A plasma is lit by high-voltage pulses that act through a sapphire window. Design the conductor that brings the pulse to the window's dry side. Depths are measured from the outer face of the plug that holds the window.

- The plug is of insulating plastic, 22 mm deep, and threaded M8 x 1.25 right through on its axis. The window lies against its inner end.
- The conductor must end close to the window, but never press on it.
- Two 3 mm spanner holes in the plug's outer face, 22 mm between centres, must stay free.
- An earthed plate surrounds the plug with a 31 mm opening on the same axis. Its face stands 0.7 mm beyond the plug's.
- Pulses reach 4 kV at 0.1 A. Their lead ends in a ring terminal for an M4 screw.
- The surroundings are dry air and metal at about 100 C.
- Yearly need: 400, one for each source.

The pulse has to end close to the sapphire without loading it. A collar that seats on the plug therefore sets the depth: the tip reaches 21.7 mm into a plug of 22 mm, which leaves 0.3 mm.

The tip is 6.2 mm in diameter, less than the root of an M8 thread, so it passes through the plug's thread. The part's own thread runs from 2.5 to 20.5 mm below the collar, with a relief above it that lets the collar seat.

The collar is 14 mm across and 10 mm long, enough to turn with the fingers. It stays 2.5 mm clear of the spanner holes. To the earthed plate it leaves 15.5 - 7 = 8.5 mm of air. That is 4 / 8.5 = 0.47 kV/mm, well below the 3 kV/mm at which air breaks down between smooth faces.

An M4 thread 6.4 mm deep in the collar's end takes the lead's screw. All of it is round, so I turn it from free-cutting brass. 5 µm of nickel keeps the terminal's seat from tarnishing.

The part in CadQuery (millimetres):

```python
"""Ignition electrode."""

import cadquery as cq

WINDOW_T = 2
WINDOW_DEPTH = 12
CLAMP_T = 12
PROBE_M = 8
SPIGOT_L = WINDOW_DEPTH - WINDOW_T
KNOB_D, KNOB_L, TIP_D, TIP_L, PROBE_FROM, PROBE_TO = 14, 10, 6.2, CLAMP_T + SPIGOT_L - 0.3, 2.5, 20.5
SIDE_THREAD = 6.4


def turned(*profile):
    """Revolves an outline of (radius, z) about z."""
    return cq.Workplane("XZ").polyline(profile).close().revolve(360, (0, 0, 0), (0, 1, 0))


def tapped(size, core, thread, spare=2):
    """What drill and tap take out under z = 0."""
    return turned(
        (0, 0),
        (size / 2, 0),
        (size / 2, -thread),
        (core / 2, -thread),
        (core / 2, -thread - spare),
        (0, -thread - spare - 0.3 * core),
    )


TAP_DRILL = {3: 2.5, 4: 3.3, 5: 4.2, 6: 5, 8: 6.8}


def make_probe():
    """An M8 body whose collar seats on the plug, with its tip just short of the window"""
    k, m, tip = KNOB_D / 2, PROBE_M / 2, TIP_D / 2
    return turned(
        (0, KNOB_L),
        (k, KNOB_L),
        (k, 0),
        (tip, 0),
        (tip, -PROBE_FROM),
        (m, -PROBE_FROM),
        (m, m - tip - PROBE_TO),
        (tip, -PROBE_TO),
        (tip, -TIP_L),
        (0, -TIP_L),
    )


result = make_probe().cut(tapped(4, TAP_DRILL[4], SIDE_THREAD, 1.2).translate((0, 0, KNOB_L)))
```
